This gear carries the drive of a robot's turning axis from a servo motor to the reducer's centre gear. Heights are measured down from the motor's flange face.

- Motor shaft: 24 mm k6, ends at 50 mm, with an 8 mm wide key. There is no thread in its end.
- The motor's pilot stands 5 mm down from the flange.
- Centre gear: module 2, 72 teeth, 20°, 122 mm from the motor's axis, teeth from 72 to 91 mm, each 0.05 mm under its nominal thickness.
- Motor and gear are joined at the bench and go in together through a 110 mm bore.
- Up to 25 Nm in both directions and 4,300 rpm, in oil.
- Gear teeth cannot be ground here.
- We build 1,500 robots a year, each with one.

The centre distance leaves a pitch radius of 122 − 72 = 50 mm, so the gear has 50 teeth. It is 104 mm over the tips and passes the 110 mm bore with 3 mm to spare all round.

The teeth must run 22 mm and more beyond the end of the shaft. A 42 mm hub therefore reaches back up, 83 mm long in all. It grips 44 mm of shaft and stops 1 mm short of the motor's pilot.

With no thread to hold a screw, the bore is 23.98 mm and the gear is warmed and shrunk on. A broached keyway backs up the fit.

The tooth force is 25 / 0.05 = 500 N, which bends the teeth by only about 40 MPa over 17 mm of contact. Wear matters more, so the steel is 16MnCr5, hobbed and case-hardened. As the teeth stay unground, they are cut thin for 0.1 mm of backlash in the mesh.

The model, in CadQuery:

```python
"""Motor 1 gear. z = 0 is its lower end, 89 mm below the motor's flange face, and z runs up towards the motor."""

import math
import cadquery as cq

PRESS = 0.02  # comes off the bore's diameter


def polar(r, angle):
    return r * math.cos(math.radians(angle)), r * math.sin(math.radians(angle))


MOTOR_1_SHAFT = 24
BACKLASH = 0.05  # modules in each spur mesh as hardened, half of it off either gear: 0.06 to 0.1 mm
MODULE, TEETH, PRESSURE = 2, 50, 20
PITCH_R = MODULE * TEETH / 2
TIP = PITCH_R + MODULE
KEY_WIDTH, KEY_DEPTH = 8, 3.3  # DIN 6885: width, depth in hub
MOTOR_1_GEAR_FACE = 18
MOTOR_1_GEAR_BORE = MOTOR_1_SHAFT - PRESS
HUB_R = 21
HEIGHT = 83


def tooth_flank():
    """Points (radius, half angle) up an involute flank."""
    pressure = math.radians(PRESSURE)
    involute = lambda angle: math.tan(angle) - angle
    half = (MODULE * math.pi / 2 - BACKLASH * MODULE / 2) / (2 * PITCH_R) + involute(pressure)
    root, base = TIP - 2.25 * MODULE, PITCH_R * math.cos(pressure)
    first, last = (math.sqrt(r ** 2 - base ** 2) for r in (root, TIP))
    radii = [math.hypot(base, first + (last - first) * k / 4) for k in range(5)]
    return [(r, math.degrees(half - involute(math.acos(min(1, base / r))))) for r in radii]


bore_r = MOTOR_1_GEAR_BORE / 2
blank = (
    cq.Workplane("XZ")
    .moveTo(bore_r + 0.5, 0)
    .lineTo(TIP, 0)
    .lineTo(TIP, MOTOR_1_GEAR_FACE)
    .lineTo(HUB_R + 2, MOTOR_1_GEAR_FACE)
    .tangentArcPoint((-2, 2))
    .lineTo(HUB_R, HEIGHT - 1)
    .lineTo(HUB_R - 1, HEIGHT)
    .lineTo(bore_r + 0.5, HEIGHT)
    .lineTo(bore_r, HEIGHT - 0.5)
    .lineTo(bore_r, 0.5)
    .close()
    .revolve(360, (0, 0), (0, 1))
)

# a tooth stands on +x
flank, pitch = tooth_flank(), 360 / TEETH
rising = [polar(r, a) for r, a in flank]
falling = [polar(r, pitch - a) for r, a in flank]
gap = (
    cq.Workplane("XY")
    .moveTo(*rising[0])
    .threePointArc(rising[1], rising[2])
    .threePointArc(rising[3], rising[4])
    .lineTo(*polar(TIP + MODULE, pitch / 2))
    .lineTo(*falling[4])
    .threePointArc(falling[3], falling[2])
    .threePointArc(falling[1], falling[0])
    .close()
    .extrude(MOTOR_1_GEAR_FACE)
    .val()
)
gaps = cq.Workplane("XY").polarArray(0, 0, 360, TEETH).eachpoint(lambda loc: gap.moved(loc))

keyway = cq.Workplane("XY").box(
    MOTOR_1_SHAFT / 2 + KEY_DEPTH, KEY_WIDTH, HEIGHT, centered=(False, True, False)
)

result = blank.cut(gaps).cut(keyway)
```
